Root rib of an airship's fin: it ties three spars and the leading edge together and carries the lower edge of the fin's film.

Measure along the rib, aft from where its outer face meets the leading edge's front line.

- Leading edge: a U, 84 mm wide inside, crossing at 57°. Its round nose ends 50 mm behind that line. The rib plugs in.
- Tubes of 60 mm pass through at 426 mm (square), 3,439 mm (tip leaning 9.7° aft) and 6,345 mm (tip leaning 13° forward). Each gets a bonded collar on the rib's hull side.
- Film is bonded along the middle of the outer face.

The film's side load is 7 N per metre of rib. It works at -60 °C, and weight matters more than cost. Six a year. There is no composite work in the shop.

A rib over 6 m long with less than 20 N/m on it wants thin sheet with its material at the edges. This one is a channel of 0.8 mm 5052-H32, 84 mm wide to fill the leading edge, with sides 30 mm high. Its outline is laser-cut flat and rolled to shape with 10 mm inside radii. The tube holes end 1 mm from the bends, and rolling would pull them out of shape, so they are routed to a template afterwards.

The longest span, 3,013 mm, bends with 7 × 3.013² ÷ 8 = 8 N·m. At a tube hole, counting the two sides alone, that is about 4 MPa.

The film's pull toward the tip weighs more, since a film carries side load only by bellying. With a belly of a tenth of its height from rib to rib, it pulls with 7 ÷ (4 × 0.1) = 17.5 N/m. That bends the rib the shallow way, with 17.5 × 3.013² ÷ 8 = 20 N·m at the middle tube. The two sides alone, 240 mm³, then bear about 83 MPa, under half of the sheet's yield at 193 MPa. A tighter film pulls harder, so it must be bonded on with 3% of slack between the ribs.

The flat face gives the film its bonding land, and the sides enclose the collars. Holes for the leaning tubes are ovals, with 0.35 mm of play for adhesive; the square one is round.

The rib starts 52 mm behind the front line, just past the U's round nose, and runs 45 mm beyond the last tube's centre. That makes it 6.34 m long.

The model, in FreeCAD:

```python
"""Fin rib 1."""

import FreeCAD as App
import Part
from FreeCAD import Vector
from math import asin, cos, radians, sin, sqrt

NOSE_R, NOSE_SLOPE = 400, 81
HULL = [(7, 2600, 19), (10, 4100, 22.4), (10, 14700, 17.6), (10, 31700, 12.8), (2750, 75000, 6.2), (10, 104000, 3.1), (500, 51000, 0.7), (500, 18000, 1.4),
        (3300, 62000, 2.1), (10, 110000, 7.3), (10, 79000, 4.8), (500, 31000, 4.1), (2850, 10500, 15.1), (40, 4400, 10.8), (40, 1500, 5.5), (10, 0, 0)]
END_LAP, END_LAP_R = 50, 20  # at the nose the hull's skin is turned in: by this length, round this radius
PATCH_T = 0.5
EDGE_ROOT = (49300, 5960)
EDGE_TIP = (53000, 9590)
FIN_FEET_X, PIN_H, SPAR_TIP_X = (49900, 52820, 55690), 60, 54600
HINGE_X = 55850
RIBS_AT_EDGE, RIBS_AT_HINGE = (6180, 6950, 7830, 8710, 9590), (4720, 5750, 6990, 8230, 9470)
RIB_W, RIB_FLANGE, RIB_T, RIB_R, RIB_END = 84, 30, 0.8, 10, 45
SPAR_D = 60
TUBE_PLAY = 0.35


def through(a, b):
    """A line in a plane: a point on it and its direction."""
    a, b = Vector(*a), Vector(*b)
    return a, (b - a).normalize()


def left_of(line):
    at, way = line
    return Vector(-way.y, way.x, 0)


def beside(line, distance):
    at, way = line
    return at + left_of(line) * distance, way


def crossing(a, b):
    a_at, a_way = a
    b_at, b_way = b
    return a_at + a_way * ((b_at - a_at).cross(b_way).z / a_way.cross(b_way).z)


def reach_to(line, other):
    at, way = line
    return (crossing(line, other) - at).dot(way)


def along(leg, part):
    """Station, radius and slope at a part of a leg."""
    x, r, start_slope, size, turn = leg  # a straight of that length, or an arc of that radius
    slope = start_slope - turn * part
    if turn:
        return x + size * (sin(start_slope) - sin(slope)), r + size * (cos(slope) - cos(start_slope)), slope
    return x + size * part * cos(slope), r + size * part * sin(slope), slope


def chain(start, rows):
    legs = []
    for straight, radius, turn in rows:
        legs.append((*start, straight, 0))
        if radius:
            legs.append((*along(legs[-1], 1), radius, radians(turn)))
        start = along(legs[-1], 1)
    return legs


MERIDIAN = chain((0, NOSE_R - END_LAP, radians(90)), [(END_LAP, END_LAP_R, 90 - NOSE_SLOPE), *HULL])


def part_at(leg, x):
    leg_x, r, slope, size, turn = leg
    if x <= leg_x or x >= along(leg, 1)[0]:
        return float(x > leg_x)
    if turn:
        return (slope - asin(sin(slope) - (x - leg_x) / size)) / turn
    return (x - leg_x) / (size * cos(slope))


def station(x):
    """Radius and slope of the skin where it passes a station."""
    leg = [leg for leg in MERIDIAN if leg[0] <= x][-1]
    return along(leg, part_at(leg, x))[1:]


def on_hull(x, lift=0):
    """A place lifted off the skin: x aft, y outward."""
    r, slope = station(x)
    return Vector(x - lift * sin(slope), r + lift * cos(slope), 0)


def upright(x):
    return through((x, 0), (x, 1))


PINS = [on_hull(x, lift=PATCH_T + PIN_H) for x in FIN_FEET_X]
EDGE = through(EDGE_ROOT, EDGE_TIP)
RIBS = [through(crossing(EDGE, through((0, a), (1, a))), (HINGE_X, b)) for a, b in zip(RIBS_AT_EDGE, RIBS_AT_HINGE)]  # the tops of their webs
NOSE_POST = (PINS[0], left_of(RIBS[0]))
FRONT_SPAR = through(PINS[1], crossing(RIBS[-1], upright(SPAR_TIP_X)))
REAR_SPAR = (PINS[2], Vector(0, 1, 0))


def bent_line(x, y, top, radius):
    """One side of the channel's sheet, from flange end to flange end."""
    mid = radius * (1 - sqrt(0.5))
    p = [Vector(x, -y, -RIB_FLANGE), Vector(x, -y, top - radius), Vector(x, -y + mid, top - mid), Vector(x, -y + radius, top),
         Vector(x, y - radius, top), Vector(x, y - mid, top - mid), Vector(x, y, top - radius), Vector(x, y, -RIB_FLANGE)]
    return [
        Part.makeLine(p[0], p[1]),
        Part.Arc(p[1], p[2], p[3]).toShape(),
        Part.makeLine(p[3], p[4]),
        Part.Arc(p[4], p[5], p[6]).toShape(),
        Part.makeLine(p[6], p[7]),
    ]


def make_rib(line, start, end, tubes):
    """A channel along x with its flanges down, and an oval hole where each tube passes at its slant."""
    outer, inner = RIB_W / 2, RIB_W / 2 - RIB_T
    left_end, right_end = [Part.makeLine(Vector(start, side * outer, -RIB_FLANGE), Vector(start, side * inner, -RIB_FLANGE)) for side in (-1, 1)]
    outside = bent_line(start, outer, 0, RIB_R + RIB_T)
    inside = bent_line(start, inner, -RIB_T, RIB_R)
    section = Part.Face(Part.Wire([*outside, right_end, *reversed(inside), left_end]))
    rib = section.extrude(Vector(end - start, 0, 0))

    for tube, diameter in tubes:
        way = tube[1]
        length = (diameter + RIB_T * abs(way.dot(line[1]))) / way.dot(left_of(line))
        centre = Vector(reach_to(beside(line, -RIB_T / 2), tube), 0, -2 * RIB_T)
        if length - diameter > 0.01:
            oval = Part.Ellipse(centre, (length + TUBE_PLAY) / 2, (diameter + TUBE_PLAY) / 2)
            hole = Part.Face(Part.Wire([oval.toShape()])).extrude(Vector(0, 0, 3 * RIB_T))
        else:
            hole = Part.makeCylinder((diameter + TUBE_PLAY) / 2, 3 * RIB_T, centre)
        rib = rib.cut(hole)
    return rib


line = RIBS[0]
tubes = [(tube, SPAR_D) for tube in (NOSE_POST, FRONT_SPAR, REAR_SPAR)]

result = make_rib(line, reach_to(line, beside(EDGE, -RIB_W / 2 - 2)), reach_to(line, REAR_SPAR) + RIB_END, tubes)
Part.show(result)
```
